- Closes the back of a one-man cab on a mine-clearing machine and must stop mine fragments.
- Datum: centre of the wall's foot, at floor level; heights along the wall, which leans 3 degrees forward.
- Side walls: 1,429 mm apart at the foot and 1,414 mm at the top. Ceiling at a height of 1,527 mm.
- Window: clear opening 290 × 440 mm, centred at 1,105 mm. Its clamping frames use eight M10 bolts, at the corners and mid-sides of a 374 × 524 mm rectangle.
- Air conditioner inside, 22 kg, 520 × 240 mm, centred at 680 mm: four M8 bolts at ±230 and ±90 mm. It draws and blows air through the wall over its left and right halves.
- Hot, dusty country. 5 a year.

This wall is armour first, so it is 6 mm plate of 450 HB. The plate stays flat: laser cutting gives the outline and every opening in one pass, and no bend is needed. It is welded to floor, side walls and ceiling with little heat, because too much would soften this steel.

The outline is a slight trapezium that follows the side walls. Gaps of 0.3 mm at foot and top keep its leaning edges off floor and ceiling. A plate as wide as the space between the side walls would not drop into place, so it is 1 mm narrower on each side: 1,427 mm at the foot and 1,412 mm at the top. The welds close these gaps.

The window opening has 15 mm corner radii, with eight 11 mm holes round it. The air conditioner hangs on four 9 mm holes.

Air passes through fourteen slots of 180 × 12 mm, seven in each half. One large opening would pass the air too, but it would leave the unit bare. The slots keep 14 mm bars of armour between them. A fragment smaller than 12 mm can still enter a bare slot, and the air conditioner behind it is no armour for the man in the cab. So a shield stands outside the slots: a 6 mm plate of the same steel, 430 mm wide and 284 mm high, centred at 680 mm and 28 mm off the wall. It is closed at both ends, open above and below, and has a web in the middle that keeps the two air streams apart. It reaches 58 mm past the slots above and below, over twice its distance from the wall, and a straight path that slants so steeply cannot pass a 12 mm slot in 6 mm plate. The window's outer frame, 6 mm thick, begins 3 mm above the shield and narrows the upper opening to 22 mm, so the air keeps about two thirds of the slots' area. Plate, ends and web are flat pieces too. They are welded together first, and then the ends to the wall, from outside and with as little heat.

The part in build123d (millimetres):

```python
"""Cab rear wall.

The origin is the centre of its foot, halfway through the plate. x points out of the cab, y to the machine's right, z up the wall.
CAB_REAR places it in the machine, where x points left and y rearward.
"""

import math
from build123d import *

SIDES = (1, -1)  # the two sides of the middle


def polar(r, angle, at=(0, 0)):
    return at[0] + r * math.cos(math.radians(angle)), at[1] + r * math.sin(math.radians(angle))


def heading(a, b):
    return math.degrees(math.atan2(b[1] - a[1], b[0] - a[0]))


def grid(across, along):
    return [(a, b) for a in across for b in along]


def shifted(points, by):
    return [(p[0] + by[0], p[1] + by[1], *p[2:]) for p in points]


def pair(*sizes):
    return [s * size for s in SIDES for size in sizes]


def both(inner, thickness):
    """Where a plate or slot starts on each side of the middle."""
    return inner, -inner - thickness


def rect(a0, a1, b0, b1, r=0):
    return [(a0, b0, r), (a1, b0, r), (a1, b1, r), (a0, b1, r)]


CLEAR = {3: 3.4, 5: 5.5, 6: 6.6, 8: 9, 10: 11, 12: 13.5, 16: 17.5, 20: 22, 24: 26}  # ISO 273 medium
HULL_TOP = 1480
ARMOUR_T = 6
DECK_T = 15
DECK_TOP = HULL_TOP + DECK_T
CAB_FRONT, CAB_NOSE_X, DOOR_ANGLE, DOOR_WALL, CAB_FLARE, CAB_BACK, CAB_RAKE = -1880, 270, 27, 772, 5.5, -170, 3
CAB_SHOULDER = polar(DOOR_WALL, 90 - DOOR_ANGLE, (CAB_NOSE_X, CAB_FRONT))


def cab_side(y, out=0):
    """A point of the left side wall, which opens toward the rear."""
    return CAB_SHOULDER[0] + (y - CAB_SHOULDER[1]) * math.tan(math.radians(CAB_FLARE)) + out / math.cos(math.radians(CAB_FLARE)), y


MOUNT_H = 45
CAB_FLOOR_T = 20
CAB_TOP = 3085
CAB_LOW = DECK_TOP + MOUNT_H + CAB_FLOOR_T
CAB_COOLER_Z, CAB_COOLER_BOLTS = 680, grid(pair(230), pair(90))  # on the rear wall
END_WINDOW = [(-145, -220), (145, -220), (145, 220), (-145, 220)]
REAR_WINDOW_Z = 1105
WINDOW_BOLT_OFF = 42
SIDE_GAP = 1  # on each side, so that the plate drops in between the side walls
SHIELD_W, SHIELD_H, SHIELD_GAP = 430, 284, 28  # no straight path leads past the shield and through a slot
CAB_REAR = Pos(0, CAB_BACK - 10, CAB_LOW) * Rot(CAB_RAKE, 0, 0) * Rot(0, 0, 90)


def side(x=0):
    """Sketch in (y, z); extrudes along x."""
    return Plane.YZ.offset(x)


def closed(plane, corners):
    """The face inside a row of corners, each one point or the three points of an arc."""
    edges = []
    for corner, following in zip(corners, corners[1:] + corners[:1]):
        if len(corner) == 3:
            edges.append(Edge.make_three_point_arc(*corner))
        if math.dist(corner[-1], following[0]) > 1e-6:
            edges.append(Edge.make_line(corner[-1], following[0]))
    face = Face(Wire(edges))
    return plane.location * (face if face.normal_at().Z > 0 else -face)


def turn_at(a, b, c):
    return (heading(b, c) - heading(a, b) + 180) % 360 - 180


def outline(plane, points):
    """A polygon; a third number rounds that corner."""
    corners = []
    for a, b, c in zip(points[-1:] + points[:-1], points, points[1:] + points[:1]):
        r, turn, way = b[2] if len(b) > 2 else 0, turn_at(a, b, c), heading(a, b)
        inward = math.copysign(90, turn)
        centre = polar(r, way + inward, polar(-r * math.tan(math.radians(abs(turn) / 2)), way, b))
        corners.append([polar(r, way - inward + turn * k / 2, centre) for k in range(3)] if r else [b[:2]])
    return closed(plane, corners)


def beside(path, by, r=0):
    """The line `by` to the left of an open path whose corners have the radius r."""
    line = [polar(by, heading(*path[:2]) + 90, path[0])]
    for a, b, c in zip(path, path[1:], path[2:]):
        turn = turn_at(a, b, c)
        line.append((*polar(by / math.cos(math.radians(turn / 2)), heading(a, b) + 90 + turn / 2, b), r and r - by * math.copysign(1, turn)))
    return line + [polar(by, heading(*path[-2:]) + 90, path[-1])]


def grown(points, by, r=0):
    """An anticlockwise polygon, larger all round."""
    return [(p[0], p[1], r) for p in beside(points[-1:] + points + points[:1], -by)[1:-1]]


def disc(plane, d, bore=0, at=(0, 0)):
    return plane.location * Pos(*at) * Face(Wire.make_circle(d / 2), [Wire.make_circle(bore / 2)] if bore else [])


def boss(plane, points, d, height, mode=Mode.ADD):
    extrude([disc(plane, d, at=p[:2]) for p in points], height, dir=plane.z_dir, mode=mode)


def holes(plane, points, d, depth=None):
    """Through holes, or holes `depth` deep against the plane's normal."""
    boss(plane if depth else plane.offset(9000), points, d, -(depth or 18000), Mode.SUBTRACT)


def cut_out(plane, points, reach=9000):
    extrude(outline(plane, points), reach, both=True, mode=Mode.SUBTRACT)


def window_bolts(opening):
    corners, points = grown(opening, WINDOW_BOLT_OFF), []
    for a, b in zip(corners, corners[1:] + corners[:1]):
        count = max(1, round(math.dist(a, b) / 230))
        points += [polar(math.dist(a, b) * k / count, heading(a, b), a) for k in range(count)]
    return points


def point(frame, x, y, z):
    return tuple((frame * Pos(x, y, z)).position)


with BuildPart() as piece:
    high = (CAB_TOP - CAB_LOW) / math.cos(math.radians(CAB_RAKE)) - 0.3
    foot, head = (cab_side(point(CAB_REAR, -ARMOUR_T / 2, 0, z)[1], -ARMOUR_T / 2 - SIDE_GAP)[0] for z in (0, high))
    extrude(outline(side(), [(-foot, 0.3), (foot, 0.3), (head, high), (-head, high)]), ARMOUR_T / 2, both=True)
    cut_out(side(), shifted(grown(END_WINDOW, 0, 15), (0, REAR_WINDOW_Z)))
    holes(side(), shifted(window_bolts(END_WINDOW), (0, REAR_WINDOW_Z)), CLEAR[10])
    holes(side(), shifted(CAB_COOLER_BOLTS, (0, CAB_COOLER_Z)), CLEAR[8])
    for y, k in grid(both(20, 180), range(-3, 4)):  # air in and out
        cut_out(side(), shifted(rect(0, 180, -6, 6, 4), (y, CAB_COOLER_Z + 26 * k)))
    for y in (-SHIELD_W / 2, -ARMOUR_T / 2, SHIELD_W / 2 - ARMOUR_T):  # ends of the shield, and the web between the air streams
        extrude(outline(side(ARMOUR_T / 2), shifted(rect(y, y + ARMOUR_T, -SHIELD_H / 2, SHIELD_H / 2), (0, CAB_COOLER_Z))), SHIELD_GAP)
    shield = rect(-SHIELD_W / 2, SHIELD_W / 2, -SHIELD_H / 2, SHIELD_H / 2)
    extrude(outline(side(ARMOUR_T / 2 + SHIELD_GAP), shifted(shield, (0, CAB_COOLER_Z))), ARMOUR_T)

result = piece.part
```
